This part holds a mower's cutter motor and slides 15 mm up and down from its middle setting. 30,000 a year.

Datum: the blade axis and the motor's seating face, z up.
- Motor: 57 mm across, 55 long, 22 mm boss below, four M4 threads on a 38 mm circle.
- Guard: three 3.5 mm screws from below on a 54 mm circle, at z -10.5.
- Lifting nut: at (0, -66), 18 mm body, flange seat at z 52, two 2.9 mm screws 25 mm apart.
- Fixed 8 mm rods: at (-24, -62), (17, 68) and (-17, 68). In the middle setting z 41 to 67 can be used on them, with the travel already taken off.
- Rubber boot: grips a 67 mm cylinder from z 21 to 30.5.

The housing leaves 106 x 186 mm for the arms. If the mower settles on a mound, 45 N pushes up at the blade axis. Motor torque is 0.28 N m at most. Below the boot it is wet.

A cup for the motor, with arms to nut and rods, is one moulding in PP-GF30: stiff, and not changed by water.

Only the rod beside the nut guides. Its bush is 24 mm long, nearly all of the 26 mm available, and is drilled to 8.1 mm after moulding so that it is straight. The mound's push makes 45 N x 66 mm = 3.0 N m there, and 6M/(dL²) gives 3.9 MPa at the bush's edge. The other two bushes are slots that point at the first rod. They keep the carrier from turning, but don't jam if the rods' spacing varies.

The cup has a 2.5 mm wall and a 4 mm floor, with holes for steel sleeves, so that the motor's screws don't clamp on plastic that creeps. An O-ring groove in the floor seals the motor. Twelve short ribs outside stop the boot's neck at z 30.5. The arms are a 3 mm plate with ribs 8 mm high.

CAD program (build123d, mm):

```python
"""Motor carrier. The bush beside the lift screw guides it; the two far bushes are slots, and only keep it from turning.

Here z is the height over the ground in the middle setting: the motor's seating face, z 0 in the brief, lies at MOTOR_Z = 66.
"""

import math
from itertools import pairwise
from build123d import *

S29, S35 = (2.9, 2.3, 3.3, 5.8), (3.5, 2.8, 4, 7)
WALL = 2.5
GUARD_Z = 53
GUARD_SCREW_R = 27
MOTOR_Z = 66
MOTOR_PCD = 38
CUP_R = 33.5
CUP_FLOOR = 4
ARM_Z = 118
BUSH = (108, 132)
BOOT_Z = 93
MOTOR_SLEEVE = (4.5, 6)
BOOT_TOP = BOOT_Z + 3.5
LIFT_Y = -66
NUT_PITCH = 25
NEAR_GUIDE = (-24, -62)
FAR_GUIDES = [(17, 68), (-17, 68)]
GUIDE_BORE = 8.1


def slope(degrees):
    return math.tan(math.radians(degrees))


def polar(radius, degrees, centre=(0, 0)):
    return centre[0] + radius * math.cos(math.radians(degrees)), centre[1] + radius * math.sin(math.radians(degrees))


def oblong(length, width, radius=0, x=0, y=0):
    return [(x + i * length / 2, y + j * width / 2, radius) for i, j in ((1, 1), (-1, 1), (-1, -1), (1, -1))]


def outline(corners, z=0, grow=0):
    """The wire through these corners at height z, moved outward by grow."""
    points, turns = [Vector(c[0], c[1], z) for c in corners], []
    sense = math.copysign(1, sum(a.cross(b).Z for a, b in pairwise(points + points[:1])))
    for k, corner in enumerate(corners):
        come, go = (points[k] - points[k - 1]).normalized(), (points[(k + 1) % len(points)] - points[k]).normalized()
        bend = math.atan2(come.cross(go).Z, come.dot(go))
        tip = points[k] + (come + go).cross(Vector(0, 0, sense)) * (grow / (1 + come.dot(go)))
        radius = max(corner[2] + grow * math.copysign(1, bend * sense), 0.3) if corner[2:] and corner[2] else 0
        reach = radius * math.tan(abs(bend) / 2)
        turns.append((tip - come * reach, tip + (go - come).normalized() * radius * (1 / math.cos(bend / 2) - 1), tip + go * reach))
    edges = []
    for k, ((start, middle, end), following) in enumerate(pairwise(turns + turns[:1])):
        assert (following[0] - end).dot(points[(k + 1) % len(points)] - points[k]) > -1e-6, f"the radius at {corners[k]} runs into the next"
        edges += [Edge.make_three_point_arc(start, middle, end)] if (end - start).length > 1e-6 else []
        edges += [Edge.make_line(end, following[0])] if (following[0] - end).length > 1e-6 else []
    return Wire(edges)


def prism(corners, z0, z1, grow=0, draft=0, on=Plane.XY):
    """The outline from z0 to z1; with draft it narrows on its way."""
    if not draft:
        return on.location * Solid.extrude(Face(outline(corners, z0, grow)), (0, 0, z1 - z0))
    return on.location * Solid.make_loft([outline(corners, z0, grow), outline(corners, z1, grow - abs(z1 - z0) * slope(draft))], ruled=True)


def peg(x, y, z0, z1, d, draft=0.8, on=Plane.XY):
    """A round boss or hole, d across at z0, that narrows toward z1."""
    axis, height = Plane((x, y, z0), z_dir=(0, 0, z1 - z0)), abs(z1 - z0)
    return on.location * (Solid.make_cone(d / 2, d / 2 - height * slope(draft), height, axis) if draft else Solid.make_cylinder(d / 2, height, axis))


def turned(profile, x=0, y=0):
    """A section in (r, z), revolved about an upright axis."""
    return Pos(x, y) * Solid.revolve(Plane.XZ.location * Face(outline(profile)), 360, Axis.Z)


foot, floor, middle = GUARD_Z + WALL, MOTOR_Z - CUP_FLOOR, sum(BUSH) / 2
nut_screws = [(x, LIFT_Y) for x in (NUT_PITCH / 2, -NUT_PITCH / 2)]
with BuildPart() as carrier:
    add(prism([(38, 0, 60), (26, 77, 9), (-26, 77, 9), (-38, 0, 60), (-33, LIFT_Y - 17, 16), (22, LIFT_Y - 17, 16)], ARM_Z - 3, ARM_Z))
    add([peg(0, 0, ARM_Z - 3, foot, 2 * CUP_R, 0.7), *(peg(x, y, ARM_Z - 3, end, 13.4, 1) for x, y in (NEAR_GUIDE, *FAR_GUIDES) for end in BUSH), *(peg(x, y, ARM_Z - 3, ARM_Z - 8, S29[3], 1) for x, y in nut_screws)])
    add([prism(oblong(2, length, 0, x, y), ARM_Z, ARM_Z + 8, 0, 1) for x, y, length in ((17, 46, 34), (-17, 46, 34), (19, -52, 50), (NEAR_GUIDE[0], -40, 34))])
    add([Rot(Z=30 * k + 15) * prism(oblong(4, 1.6, 0, CUP_R + 0.5), BOOT_TOP, ARM_Z - 3, 0, -0.6) for k in range(12)])  # the boot's neck is pushed up to these ribs
    bosses = [peg(*polar(GUARD_SCREW_R, 120 * k), foot, floor + 1, S35[3] + 0.6, -1) for k in range(3)]
    add([peg(0, 0, MOTOR_Z, ARM_Z + 9, 2 * CUP_R - 6.2, -0.7), peg(0, 0, foot, floor, 2 * CUP_R - 6.4, 1).cut(*bosses), peg(0, 0, MOTOR_Z, floor, 22.3)], mode=Mode.SUBTRACT)
    holes = [*(peg(*polar(GUARD_SCREW_R, 120 * k), foot, foot + 7.6, S35[1]) for k in range(3)), *(peg(*polar(MOTOR_PCD / 2, 90 * k + 45), floor, MOTOR_Z, MOTOR_SLEEVE[1] - 0.08, 0) for k in range(4))]
    holes += [turned([(22.7, MOTOR_Z - 1.5), (25.4, MOTOR_Z - 1.5), (25.4, MOTOR_Z), (22.7, MOTOR_Z)])]  # for an O-ring 46 x 2
    holes += [peg(*NEAR_GUIDE, *BUSH, GUIDE_BORE, 0)]
    holes += [Pos(x, y) * Rot(Z=math.degrees(math.atan2(y - NEAR_GUIDE[1], x - NEAR_GUIDE[0]))) * prism(oblong(9.6, 8.4, 4), middle, end, 0, -1) for x, y in FAR_GUIDES for end in BUSH]
    holes += [peg(0, LIFT_Y, ARM_Z - 3, ARM_Z, 18.3, 0), *(peg(x, y, ARM_Z, ARM_Z - 8, S29[1]) for x, y in nut_screws)]
    add(holes, mode=Mode.SUBTRACT)

result = carrier.part
```
